Datum: y forward of the wheel axle, z above the floor, x from the centre line.
- A black diagonal stripe on a robot's flank that joins two white ABS shells, 3.5 mm thick, into one panel.
- Upper shell's edge: (-137, 636), (9, 479), (106, 292), (180, 217). Lower: (-146, 588), (-20, 440), (78, 268), (72, 217).
- The shells have tabs 8 x 2 mm behind: upper (-133, 641), (111, 296); lower (-149, 582), (37, 337).
- Two light lenses with 8.4 mm tongues: arcs from (-170, 632) to (-78, 555) and from (-3, 456) to (82, 305). An LED strip lies behind.
- A ball stud, thread 4.2 x 10, seats at x 220.5, (100, 241).
- Display glass ends at x 161.
- Trolleys push with 200 N.
- 3,000 a year.

The band must carry load between the shells as well as show, so it runs on about 12 mm behind each shell's edge. Those laps give wide adhesive joints, and the seams need no screws. It is 3 mm thick and lies 3.6 mm inside the body's surface: the shells' 3.5 mm and 0.1 mm of adhesive. ABS bonds well to the ABS shells and shrinks like them.

Slots receive the shells' tabs and set both shells before the adhesive cures. For each shell one slot fits closely, at 8.6 mm, and the other is 11.2 mm long, so differences in shrinkage don't force the seam.

Two curved slots, 9 mm wide, let the LED light through and locate the lenses. A cored boss takes the ball stud. At the rear the band flares and stops at x 162, 1 mm clear of the display glass. Injection moulding gives the curved face and all these details in one shot, drawn sideways.

CAD program (build123d, mm):

```python
"""Right band."""

import math
from functools import cache
from build123d import *

BODY = [(200, 200, 245, -251, 246, 3.1, 2.7), (235, 235, 249, -256, 250, 3.4, 2.7), (275, 275, 249.5, -256.5, 253, 3.9, 2.7),
        (325, 325, 248.5, -253, 255, 4.4, 2.7), (400, 400, 246, -247.5, 254, 4.7, 2.65), (490, 490, 241.5, -241, 245, 5, 2.6),
        (580, 580, 236, -235, 230, 5.2, 2.6), (670, 670, 229.5, -229, 206, 5.5, 2.6), (750, 750, 223, -223, 178, 5.8, 2.6),
        (805, 805, 218, -218, 154, 6, 2.55), (842, 836, 213, -215, 139, 6, 2.5), (872, 856, 205, -213, 127.5, 5.6, 2.5),
        (896, 869, 194, -209, 117, 5, 2.5), (913, 877.5, 182, -201, 107, 4.5, 2.6), (924, 883, 170, -187, 97, 4.1, 2.7),
        (929, 887, 157, -168, 86, 3.8, 2.8)]
WALL = 3.5
BOND = 0.1
DRAFT = 0.7
BODY_BOTTOM = 217
BAND_DEPTH, BAND_WALL = WALL + BOND, 3
RIB_H = 7
BAND_TOP_LAP = [(-192, 688), (-130, 647), (-50, 574), (19, 486), (79, 382), (117, 299), (143, 258), (192, BODY_BOTTOM)]
BAND_BOTTOM_LAP = [(-190, 598), (-153, 577), (-110, 537), (-30, 433), (32, 334), (64, 264), (58, BODY_BOTTOM)]
BAND_END, BAND_FLARE = 162, (588, 738)
UPPER_TABS, LOWER_TABS, TAB_SIZE = [(-133, 641, -36, 0.4), (111, 296, -63, 3)], [(-149, 582, -40, 0.4), (37, 337, -62, 3)], (8, 2, 5)
LENS_ARCS = {"upper": [(-170, 632), (-125, 601), (-78, 555)], "lower": [(-3, 456), (44, 381), (82, 305)]}
LIGHT_SLOT = 9
TOP_TILT = math.degrees(math.atan2(BODY[-1][0] - BODY[-1][1], BODY[-1][4] - BODY[-1][3]))
TOP = Plane((0, BODY[-1][3], BODY[-1][0]), x_dir=(1, 0, 0), z_dir=(0, math.sin(math.radians(TOP_TILT)), math.cos(math.radians(TOP_TILT))))
PROFILE = 20
UPRIGHT_X = 187
RAIL_Z = 372
TUBE = 20
FLANK_X, BOSS_Y, BOSS_Z, BOSS_D, BOSS_PILOT = UPRIGHT_X + PROFILE / 2 + TUBE, (-95, -20, 100), (241, RAIL_Z), 8.4, 3.3
GROMMET_LIP = 1.5
STUD_COLLAR = 2
BOSS_GAP = GROMMET_LIP + STUD_COLLAR


def facing(point, way):
    """A place whose z axis points that way."""
    return Plane(point, z_dir=way).location


def section_points(row, count=48):
    z_rear, z_front, half, y_rear, y_front, n_rear, n_front = row
    points = []
    for k in range(count):
        across, along = math.sin(2 * math.pi * k / count), -math.cos(2 * math.pi * k / count)
        n = n_front if along > 0 else n_rear
        r = (abs(across) ** n + abs(along) ** n) ** (-1 / n)
        f = (1 + r * along) / 2
        points.append(Vector(half * r * across, y_rear + (y_front - y_rear) * f, z_rear + (z_front - z_rear) * f))
    return points


def lofted(rows, depth, top=None):
    """The solid whose surface lies depth inside the one through the rows. top: the normal of a closed top."""
    rings, wires = [section_points(row) for row in rows], []
    for i, ring in enumerate(rings):
        points = []
        for k, p in enumerate(ring):
            a, b = p - rings[max(i - 1, 0)][k], rings[min(i + 1, len(rings) - 1)][k] - p
            rise = a * (b.length / a.length) + b * (a.length / b.length) if 0 < i < len(rings) - 1 else a + b
            normal = (ring[(k + 1) % len(ring)] - ring[k - 1]).cross(rise).normalized()
            if i == len(rings) - 1 and top:
                normal += top * (1 - normal.dot(top))
            elif i in (0, len(rings) - 1):
                normal = Vector(normal.X, normal.Y, 0)
            points.append(p - normal * depth)
        half, rear, front = len(points) // 2, (points[1] - points[-1]) / 2, (points[len(points) // 2 + 1] - points[len(points) // 2 - 1]) / 2
        sides = ((points[:half + 1], [rear, front]), (points[half:] + points[:1], [front, rear]))
        wires.append(Wire([Edge.make_spline(side, ways, parameters=list(range(half + 1)), scale=False) for side, ways in sides]))
    return Solid.make_loft(wires)


@cache
def skin(depth=0):
    return lofted(BODY, depth, TOP.z_dir)


def turned(profile, axis=Axis.Z, mode=Mode.ADD):
    """Revolves (radius, place along the axis) points about z or x, in the part being built."""
    points = profile if axis == Axis.Z else [(a, r) for r, a in profile]
    with BuildSketch(Plane.XZ if axis == Axis.Z else Plane.XY) as sketch:
        Polygon(*points, align=None)
    revolve(sketch.sketch, axis, mode=mode)


@cache
def screw_boss():
    """A cored boss for a ball stud's 4.2 tapping thread, from its seat outward."""
    slope = 45 * math.tan(math.radians(DRAFT))
    with BuildPart() as boss:
        turned([(BOSS_PILOT / 2 + 0.6, 0), (BOSS_D / 2, 0), (BOSS_D / 2 + slope, 45), (BOSS_PILOT / 2 - slope, 45), (BOSS_PILOT / 2, 0.6)])
    return boss.part


def leaves(surface, line):
    """Where a line leaves a skin."""
    return max((p for p, _ in surface.find_intersection_points(line)), key=line.direction.dot)


def flank_room(inner, bosses, tabs=(), ribs=()):
    """The room inside a flank's cover, less its bosses, tabs and ribs"""
    with BuildPart() as room:
        add(inner)
        with Locations(*[facing((FLANK_X + BOSS_GAP, y, z), (1, 0, 0)) for y, z in bosses]):
            add(screw_boss(), mode=Mode.SUBTRACT)
        for y, z, slant, _ in tabs:
            with BuildSketch(Plane.YZ.offset(leaves(inner, Axis((0, y, z), (1, 0, 0))).X + TAB_SIZE[2])):
                with Locations((y, z)):
                    Rectangle(TAB_SIZE[0] + 0.2, TAB_SIZE[1] + 0.2, rotation=slant)
            extrude(amount=-2 * TAB_SIZE[2], taper=1.2, mode=Mode.SUBTRACT)
        if ribs:
            with BuildPart(mode=Mode.PRIVATE) as blades:
                with BuildSketch(Plane.YZ.offset(255)):
                    for z, rear, front in ribs:
                        with Locations(((rear + front) / 2, z)):
                            Rectangle(front - rear, 2.4)
                extrude(amount=-60, taper=0.55)
                add(skin(WALL + RIB_H), mode=Mode.SUBTRACT)
            add(blades.part, mode=Mode.SUBTRACT)
    return room.part


def arc_slot(points, width):
    with BuildSketch() as outline:
        SlotArc(Edge.make_three_point_arc(*points), width)
    return outline.sketch


@cache
def band_stock():
    low, high = BAND_FLARE
    with BuildPart() as stock:
        with BuildSketch(Plane.YZ.offset(BAND_END)):
            with BuildLine():
                Spline(*BAND_TOP_LAP)
                Spline(*BAND_BOTTOM_LAP)
                Line(BAND_TOP_LAP[-1], BAND_BOTTOM_LAP[-1])
                Polyline(BAND_TOP_LAP[0], (-203, high), (-240, high), (-240, low), (-205, low), BAND_BOTTOM_LAP[0])
            make_face()
            for arc in LENS_ARCS.values():
                add(arc_slot(arc, LIGHT_SLOT), mode=Mode.SUBTRACT)
            for y, z, slant, play in UPPER_TABS + LOWER_TABS:
                with Locations((y, z)):
                    RectangleRounded(TAB_SIZE[0] + play + 0.2, TAB_SIZE[1] + 0.5, 0.4, rotation=slant, mode=Mode.SUBTRACT)
        extrude(amount=110)
        add(flank_room(skin(BAND_DEPTH + BAND_WALL), [(BOSS_Y[2], BOSS_Z[0])]), mode=Mode.SUBTRACT)
    return stock.part


@cache
def make_right_band():
    with BuildPart() as band:
        add(band_stock())
        add(skin(BAND_DEPTH), mode=Mode.INTERSECT)
    return band.part


result = make_right_band()
```
